Melt water and spills reach the lower corners of a refrigerator's steel chamber, where the floor sheet meets each side panel with a gap of 0.6 mm. Foam insulation lies behind the gap and must stay dry.
- The seam to close, in mm back from the cabinet's front and up from the floor of the room: along the step from (512, 225) to (305, 225), down the riser to (305, 123), then forward to (14, 123), where a plastic strip takes over.
- Shelf posts against the side panel start 4 mm above the floor sheet.
- An upright panel crosses the step 3 mm from the side panel.
- Surfaces are powder-coated steel at 2 to 25 °C, wiped with detergent and 70% ethanol.
- Two seams in each refrigerator: 6,000 a year.

A gap of 0.6 mm that follows two corners suits a sealant better than any cut strip. Polyurethane is gunned into the corner and struck off while the liner lies on its side. It sticks to both coated sheets and stays elastic as they shrink in the cold.

The bead is 2.5 mm square. It covers the gap and leaves 1.9 mm bonded to the floor sheet and 2.5 mm to the side panel. It also passes under the posts with 1.5 mm to spare and beside the upright panel with 0.5 mm.

It runs unbroken for 291 + 102 + 207 = 600 mm along floor, riser and step, since a joint at either corner would be the first place to leak. That takes just under 4 ml.

The part in OpenSCAD (millimetres):

```openscad
// Liner bead.

$fn = 96;

FLOOR_Z = 123;
REAR_Y = 512;
STEP_Y = 305;
STEP_Z = 225;
BREAKER_DEPTH = 14;
SEAM_BEAD = 2.5;

wet = [[REAR_Y, STEP_Z], [STEP_Y, STEP_Z], [STEP_Y, FLOOR_Z], [BREAKER_DEPTH, FLOOR_Z]];
inside = [
    for (i = [len(wet) - 1 : -1 : 0])
        [wet[i][0] - (wet[i][0] == STEP_Y ? SEAM_BEAD : 0), wet[i][1] + SEAM_BEAD]
];

module bead() {
    rotate([90, 0, 90])
        linear_extrude(height = SEAM_BEAD, center = true)
            polygon(concat(wet, inside));
}

bead();
```
